This gear turns a toy motor's motion through a right angle and passes it on. Datum: its own axis, with z = 0 at the motor's axis.
- Drives it: a pinion of 8 teeth, module 0.4, 20 degrees, shift 0.3, lying 4.8 to 8.2 mm from the datum axis. Reduction 4.5 to 1.
- Driven by it: a 36-tooth wheel, module 0.4, shift -0.28, with its axis 9.25 mm away, z -0.6 to 0.6. Reduction 3.6 to 1.
- Turns freely on a 1.5 mm steel shaft.
- Thrust face, of ABS, at z -5.2, round a hole 2 mm wide at its mouth, inside a 3.55 mm cup that starts at -3.8 and must centre the gear before the shaft is fitted. Another gear's hub begins at z 2.0.
- Round guard of 8.1 mm radius.
- 2,667 rpm; 0.2 N mm. Once, in assembly, up to 140 N along the axis toward the thrust face.
- 100,000 a year.

Acetal, because the gear runs fast and dry on steel; injection moulding, because face teeth and a spur pinion then come in one piece.

The ratios give 36 face teeth and a 10-tooth pinion. A shift of 0.4 makes the pinion fill the 9.25 mm between axes. The face teeth are the shape that the turning motor pinion leaves free, with backlash and relieved tips, because the gear can float toward that pinion.

They stand between 7.1 and 7.85 mm radius on a web 1 mm thick, 0.2 mm inside the guard. The 3.3 mm rear hub enters the cup by 1.4 mm, so the gear stays centred while the shaft is still missing. The bore is 1.58 mm.

The assembly load presses 2.6 mm² of the hub's end on the thrust face: 140 / 2.6 = 54 MPa, which acetal bears once. The ABS of the thrust face yields near 45 MPa and may dent a little; a dent of 0.1 mm would still leave the face teeth 0.6 of their 0.7 mm depth of mesh. A small pad behind the web takes the gate, away from the thrust face.

The part in CadQuery (millimetres):

```python
"""Crown gear."""

from math import acos, asin, atan2, cos, degrees, hypot, pi, radians, sin, sqrt, tan
import cadquery as cq


def polar(radius, angle):
    return (radius * cos(radians(angle)), radius * sin(radians(angle)))


DRAFT = 1
GEAR_PLAY = 0.08  # on the diameter, between the bore and its steel shaft; the depth of mesh hangs on it
LEAD_IN = 0.3
FINE = 0.4
PRESSURE_ANGLE = radians(20)
BACKLASH, PINION_ADDENDUM = 0.16, 0.94  # in modules
DEDENDUM = 1.45  # the fine teeth are long, and stay in mesh with all play taken up
CROWN_ADDENDUM, CROWN_CLEARANCE, CROWN_RELIEF, CROWN_BACKLASH = 0.9, 0.5, 0.25, 0.08  # in modules; the relief is how much deeper the pinion could mesh
MOTOR_PINION = (FINE, 8, 0.3)
CROWN_TEETH = 36
HEAD_PINION = (FINE, 10, 0.4)
HEAD_SHAFT_D = 1.5
CROWN_HUB, CROWN_BACK, CROWN_PINION_END, CROWN_END = -5.2, -3.3, 1.4, 1.9
CROWN_RADII = (7.1, 7.85)
CROWN_HUB_D = 3.3
CROWN_GATE, CROWN_GATE_PAD_D = (4.2, 0), 1  # a pad on the back of the crown gear takes the gate, between the head's cup and guard
SMALL_HUB_D = 3.1


def rod(d, z0, z1):
    return cq.Workplane("XY", origin=(0, 0, z0)).circle(d / 2).extrude(z1 - z0)


def involute(angle):
    return tan(angle) - angle


def tooth_half(gear, r):
    """Half the angle that a tooth fills at radius r."""
    module, teeth, shift = gear
    base = module * teeth / 2 * cos(PRESSURE_ANGLE)
    return (pi / 2 + 2 * shift * tan(PRESSURE_ANGLE) - BACKLASH / 2) / teeth + involute(PRESSURE_ANGLE) - involute(acos(min(base / r, 1)))


def tip_radius(gear):
    return gear[0] * (gear[1] / 2 + gear[2] + PINION_ADDENDUM)


def spur(gear, z0, z1):
    """An involute gear with a tooth on +x."""
    module, teeth, shift = gear
    root, tip = module * (teeth / 2 + shift - DEDENDUM), tip_radius(gear)
    start = max(module * teeth / 2 * cos(PRESSURE_ANGLE), root + 0.15 * module)
    middle = (2 * start + tip) / 3

    def spot(r, side, k):
        return polar(r, 360 * k / teeth + side * degrees(tooth_half(gear, r)))

    outline = cq.Workplane("XY", origin=(0, 0, z0)).moveTo(*spot(root, -1, 0))
    for k in range(teeth):
        outline = (
            outline.lineTo(*spot(start, -1, k))
            .threePointArc(spot(middle, -1, k), spot(tip, -1, k))
            .threePointArc(spot(tip, 0, k), spot(tip, 1, k))
            .threePointArc(spot(middle, 1, k), spot(start, 1, k))
            .lineTo(*spot(root, 1, k))
            .threePointArc(spot(root, 0, k + 0.5), spot(root, -1, k + 1))
        )
    return outline.close().extrude(z1 - z0)


def crown_root(pinion):
    """How far the gaps of a crown wheel lie from the axis of its pinion."""
    return tip_radius(pinion) + CROWN_CLEARANCE * pinion[0]


def crown_half(pinion, teeth, radius, depth):
    """Half the width that the turning pinion leaves of a face tooth, at this radius of the wheel and this distance from the pinion's axis."""
    ratio, reach = teeth / pinion[1], sqrt(tip_radius(pinion) ** 2 - depth**2)

    def gap(y):
        return pi / pinion[1] - tooth_half(pinion, hypot(y, depth)) - atan2(y, depth)

    return radius * min(gap(y) / ratio + asin(y / radius) for y in (reach * k / 100 for k in range(-100, 101)))


def crown_tooth(pinion, teeth, radii):
    """One face tooth on +x, generated by a pinion whose axis lies in z = 0, with backlash and relieved tips."""
    module, count, shift = pinion
    tip, flank_end = module * (count / 2 + shift - CROWN_ADDENDUM), tip_radius(pinion) - 0.3 * module
    root, sections = crown_root(pinion) + 0.1, []
    depths = [tip + (flank_end - tip) * part for part in (0, 0.2, 0.5, 1)]
    levels = [*depths, root]
    for radius in radii:
        halves = [
            min(crown_half(pinion, teeth, radius, depth - closer * module) for closer in (0, CROWN_RELIEF)) - CROWN_BACKLASH * module / 2
            for depth in depths
        ]
        halves.append(halves[-1] + 0.3 * (root - flank_end))
        left = [(-half, -depth) for half, depth in zip(halves, levels)]
        right = [(half, -depth) for half, depth in zip(halves, levels)][::-1]
        sections.append(
            cq.Workplane("YZ", origin=(radius, 0, 0))
            .spline(left, parameters=levels)
            .lineTo(*right[0])
            .spline(right, parameters=[-depth for depth in reversed(levels)])
            .close()
            .val()
        )
    return cq.Solid.makeLoft(sections, True)


face, bore = -crown_root(MOTOR_PINION), HEAD_SHAFT_D + GEAR_PLAY

disc = rod(2 * CROWN_RADII[1] + 0.1, CROWN_BACK, face)
hub = rod(CROWN_HUB_D, CROWN_HUB, CROWN_BACK).faces("<Z").chamfer(LEAD_IN)
gate_pad = (
    cq.Workplane("XY", origin=(*CROWN_GATE, CROWN_HUB))
    .circle(CROWN_GATE_PAD_D / 2)
    .extrude(CROWN_BACK - CROWN_HUB, taper=-DRAFT)
)

tooth = crown_tooth(MOTOR_PINION, CROWN_TEETH, CROWN_RADII)
crown = cq.Workplane("XY").polarArray(0, 0, 360, CROWN_TEETH).eachpoint(lambda loc: tooth.moved(loc))

gear = (
    disc.union(hub)
    .union(gate_pad)
    .union(crown)
    .union(spur(HEAD_PINION, face, CROWN_PINION_END))
    .union(rod(SMALL_HUB_D, CROWN_PINION_END, CROWN_END))
    .faces(">Z")
    .workplane(origin=(0, 0, CROWN_END))
    .cskHole(bore, bore + 2 * LEAD_IN, 90)
)

result = gear
```
